- Joins an air cylinder's rod to a short link that tips a robot's tool plate, and keeps side thrust off the rod.
- Datum: the link's pin; z points up toward the cylinder.
- Link: 8 thick, eye 9 wide, on a 5 mm hardened pin along x. It swings from 10° to 77° off straight down, toward -y.
- Rod: M10 x 1.25, axis at y = -13.5.
- Guides: flat aluminium tracks at y = -33.3 and +6.3, 20 wide. Stroke 31 mm, greased.
- Switches at y = -26.5, 10 from the middle plane: one must see the part at z = 36 at the lower end of the stroke, the other at z = 46 at the upper end. The idle one then stands at z = 78 or z = 4.
- Load: 402 N from the rod; 1,760 N of side thrust toward +y.
- 300 a year.

Side thrust over four times the rod's push settles the shape: this is a slider first and a fork second. Brass runs well on greased aluminium and mills cleanly from a block.

The back is 54 mm long and runs on the rear track. The head, from z = 32 to 48, spans both tracks with 0.06 mm of play at each. Its front land takes the couple that arises because rod and pin are 13.5 mm apart. If the fork's cheeks took all the thrust, they would see 1,760/(9.6 × 10.5) = 17 MPa.

Below the head the front is cut away. The link can swing there, and the idle switch sees nothing. The head itself covers both sensing heights.

The part is 18 wide, with a slot of 8.4 for the link. The pin is pressed into a 4.98 hole, so wear stays between pin and link. The rod's thread runs through all 16 mm of the head.

The part in build123d (millimetres):

```python
"""Clevis. A crosshead, drawn about its pin: it slides, greased, in the tube's tracks and keeps the toggle's side thrust off the piston rod."""

from build123d import *

X = Vector(1, 0, 0)
Y = Vector(0, 1, 0)
Z = Vector(0, 0, 1)
CUT = Mode.SUBTRACT
LEAD_IN = 0.5
SEAT_GRIP = 0.02
PIN_HOLE = {d: round(d - SEAT_GRIP, 2) for d in (4, 5, 10)}  # for pressed m6 dowels
TUBE_W = 60
TUBE_D = 48
TUBE_WALL = 5
TUBE_Y = 6
TUBE_SKIM = 0.8
LINK_W = 9
LINK_T = 8
CLEVIS_Y = 19.5
CLEVIS_W = 18
CLEVIS_Z = (32, 48)
CLEVIS_FORK = 6.5


def slab(x, y, z, mode=Mode.ADD):
    """A box between two values on each axis; one value stands for a width about zero."""
    spans = [sorted(v) if isinstance(v, (tuple, list)) else (-v / 2, v / 2) for v in (x, y, z)]
    with Locations(tuple(low for low, _ in spans)):
        Box(*(high - low for low, high in spans), align=Align.MIN, mode=mode)


def rounds(d, points, way, length, mode=Mode.ADD):
    with Locations(*(Plane(Vector(p), z_dir=way) for p in points)):
        Cylinder(d / 2, length, align=(Align.CENTER, Align.CENTER, Align.MIN), mode=mode)


def holes(d, points, way, depth):
    rounds(d, points, way, depth, CUT)


def countersinks(d, mouth, points, way):
    with Locations(*(Plane(Vector(p), z_dir=way) for p in points)):
        Cone(mouth / 2, d / 2, (mouth - d) / 2, align=(Align.CENTER, Align.CENTER, Align.MIN), mode=CUT)


def bores(d, points, way, depth):
    """Seats and pin holes, with a lead-in."""
    holes(d, points, way, depth)
    countersinks(d, d + 2 * LEAD_IN, points, way)


def outline(corners):
    """A sketch through corners (u, v) or (u, v, radius)."""
    with BuildSketch() as sketch:
        Polygon(*(c[:2] for c in corners), align=None)
        for u, v, radius in (c for c in corners if len(c) == 3):
            fillet(sketch.vertices().sort_by_distance((u, v, 0))[0], radius)
    return sketch.sketch


def prism(axis, section, span, mode=Mode.ADD):
    """Extrudes a sketch or a list of corners along X (y, z), Y (x, z) or Z (x, y)."""
    low, high = sorted(span) if isinstance(span, tuple) else (-span / 2, span / 2)
    plane = Plane.YZ if axis == X else Plane.XZ if axis == Y else Plane.XY
    extrude(Pos(axis * low) * (plane * (outline(section) if isinstance(section, list) else section)), amount=high - low, dir=axis, mode=mode)


TUBE_FRONT = TUBE_Y - TUBE_D / 2
TUBE_BACK = TUBE_Y + TUBE_D / 2


def tube_bore(grow):
    """The tube's inside along x and y, grown by so much on each side."""
    x = TUBE_W / 2 - TUBE_WALL + grow
    return (-x, x), (TUBE_FRONT + TUBE_WALL - grow, TUBE_BACK - TUBE_WALL + grow)


(front, back), (low, high), eye = (y - CLEVIS_Y for y in tube_bore(TUBE_SKIM - 0.06)[1]), CLEVIS_Z, LINK_W / 2 + 0.5
with BuildPart() as part:
    prism(X, [(back, -6, 2), (back, high, 2), (front, high, 2), (front, low, 2), (-eye, low, 3.2), (-eye, -6, 4)], CLEVIS_W)
    slab(LINK_T + 0.4, TUBE_D, (-6, CLEVIS_FORK), CUT)
    bores(PIN_HOLE[5], [(CLEVIS_W / 2, 0, 0)], -X, CLEVIS_W)
    holes(10, [(0, TUBE_Y - CLEVIS_Y, low)], Z, high - low)  # M10 x 1.25

result = part.part
```
